Owners rinse a small waste-water tank through an opening in its roof. It needs a stopper that they can pull and refit by hand.

Datum: the opening's centre, on the roof's upper face.

- Opening: 20 x 34 mm, corners of 8 mm radius, in a plastic roof 1.8 mm thick.
- Above: 3 mm of free height, as the tank slides in under another one.
- Along the opening's length, the roof ends 26 mm from the centre on one side, in an edge rounded to 4 mm radius; nothing may stand out past it.
- Tight against splashing dirty water while the robot drives and tilts.
- Dirty water, mild cleaning agent, frequent handling.
- It must hold without any other part.
- 200,000 a year.

Silicone seals with little force, bears water and cleaning agents, and bends enough to be pulled through a hole smaller than itself. It is pressed in one piece.

A flange of 23 x 37 mm, 1.2 mm thick, lies on the roof and uses less than half the free height. The neck is 20.4 x 34.4 mm, so it is squeezed by 0.2 mm all round; this is the seal. Below the roof a bead widens to 21.2 x 35.2 mm. It springs out under the edge and holds the plug, and its sloping underside leads it in again.

The middle is hollow from below, leaving a wall of about 1.7 mm, so that the neck and bead can fold inward. A solid block would be too stiff to push in by thumb.

A flat tab, 8 mm wide, gives a grip and ends level with the roof's edge, 26 mm from the centre. The rounded edge falls away under the tab's last 4 mm, so that a fingernail gets beneath it.

CAD program (build123d, mm):

```python
"""Tank plug."""

import math
from build123d import *

DRAFT = 0.55
HATCH = (20, 34, 8, (-145, -30))  # the dirty tank is washed out through it


def outline(corners, r=0):
    area = sum(a[0] * b[1] - a[1] * b[0] for a, b in zip(corners, [*corners[1:], corners[0]]))
    face = Face(Wire.make_polygon(corners if area > 0 else corners[::-1]))
    return [face.fillet_2d(r, face.vertices()) if r else face]


def rect(x0, x1, y0, y1, r=0, grow=0):
    (x0, x1), (y0, y1) = sorted((x0, x1)), sorted((y0, y1))
    return outline([(x0 - grow, y0 - grow), (x1 + grow, y0 - grow), (x1 + grow, y1 + grow), (x0 - grow, y1 + grow)], r)


def centred(w, h, r=0, at=(0, 0), angle=0):
    return placed(rect(-w / 2, w / 2, -h / 2, h / 2, r), at, angle)


def placed(sketch, at=(0, 0), angle=0):
    return [Location((*at[:2], 0), (0, 0, angle)) * f for f in sketch]


def extruded(sketch, z0, z1, draft=0.0, plane=Plane.XY):
    """Solids with the sketch's outline at z0, which narrow toward z1 by the draft."""
    solids = []
    for face in sketch:
        solid = Solid.extrude(Pos(0, 0, z0) * face, (0, 0, z1 - z0))
        if draft:
            walls = [f for f in solid.faces() if abs(f.normal_at().Z) < 0.5]
            solid = solid.draft(walls, Plane((0, 0, z0), z_dir=(0, 0, math.copysign(1, z1 - z0))), draft)
        solids.append(plane.location * solid)
    return solids


def boss(sketch, z0, z1, plane=Plane.XY, draft=DRAFT):
    add(extruded(sketch, z0, z1, draft, plane))


def pocket(sketch, z0, z1, plane=Plane.XY, draft=DRAFT):
    add(extruded(sketch, z0, z1, draft, plane), mode=Mode.SUBTRACT)


def plate(sketch, z0, z1, plane=Plane.XY):
    boss(sketch, z0, z1, plane, 0)


def hole(sketch, z0, z1, plane=Plane.XY):
    pocket(sketch, z0, z1, plane, 0)


w, h, r, _ = HATCH
with BuildPart() as plug:
    plate(centred(w + 3, h + 3, r + 1.5), 0, 1.2)
    plate(centred(8, 12, 3, (0, -h / 2 - 3)), 0, 1.2)  # pull tab
    plate(centred(w + 0.4, h + 0.4, r + 0.2), 0, -2)
    boss(centred(w + 1.2, h + 1.2, r + 0.6), -2, -3, draft=40)  # this bead springs out under the tank's roof
    hole(centred(w - 3, h - 3, r - 1.5), 0, -3)

result = plug.part
```
